A belt drive sits in a metal housing that is open at the back. The opening needs a cover that comes off for belt changes. Datum: the housing's rear face.

- The opening is 62 x 130 mm.
- Round it runs a rebate of 74 x 146 mm, 3 mm deep, with 6.5 mm corner radii.
- Four M3 threads in the rebate's floor lie on a 62 x 134 mm rectangle, centred on the opening.
- A turning washer ends 4 mm ahead of the datum.
- Nothing may stand behind the datum, since the cylinder may be set against a wall.
- It must keep out fingers and workshop dust; no pressure or load acts on it.
- 400 a year.

With the washer 4 mm inside the rear face, a flat plate as thick as the rebate is deep leaves 1 mm of air and ends flush. Folded edges would add nothing, as the rebate already supports the rim.

I laser cut it from 3 mm 5052-H32 sheet, which needs no tool. The outline is 73.5 x 145.5 mm with 6.25 mm corners, so 0.25 mm stays free all round and the plate drops in without fitting. Four 3.4 mm holes are countersunk to 6.8 mm; the M3 heads then end flush, and 1.3 mm of straight hole remains under each cone. There is no gasket, so the cover holds back coarse dust but not liquid.

The part in build123d (millimetres):

```python
"""Rear cover. z = 0 is its front face, on the rebate's floor; the datum, the housing's rear face, is at z = 3."""

from build123d import *

LEAD_IN = 0.5  # added to the rebate's corner radius
CLEARANCE = {3: 3.4, 4: 4.5, 5: 5.5}
CSK_D = {3: 6.8, 4: 9}  # countersinks for ISO 10642
HOUSING_W = 78
HOUSING_H = 150
HOUSING_R = 8
COVER_T, COVER_LIP, COVER_PLAY = 3, 2, 0.25  # let into the back
COVER_M = 3
COVER_SPAN = (62, 134)


def corners(width, height):
    return [(sx * width / 2, sy * height / 2) for sx, sy in ((1, 1), (-1, 1), (-1, -1), (1, -1))]


COVER_HOLES = corners(*COVER_SPAN)


def on_face(points, z, front=False):
    """Places for holes in a face at z that looks to the rear, or to the front."""
    return [Location((x, y, z), (180 * front, 0, 0)) for x, y in points]


REBATE = (HOUSING_W - 2 * COVER_LIP, HOUSING_H - 2 * COVER_LIP, HOUSING_R - COVER_LIP + LEAD_IN)  # width, height, radius
COVER = (REBATE[0] - 2 * COVER_PLAY, REBATE[1] - 2 * COVER_PLAY, REBATE[2] - COVER_PLAY)

with BuildPart() as cover:
    with BuildSketch():
        RectangleRounded(*COVER)
    extrude(amount=COVER_T)
    with Locations(*on_face(COVER_HOLES, COVER_T)):
        CounterSinkHole(CLEARANCE[COVER_M] / 2, CSK_D[COVER_M] / 2, counter_sink_angle=90)

result = cover.part
```
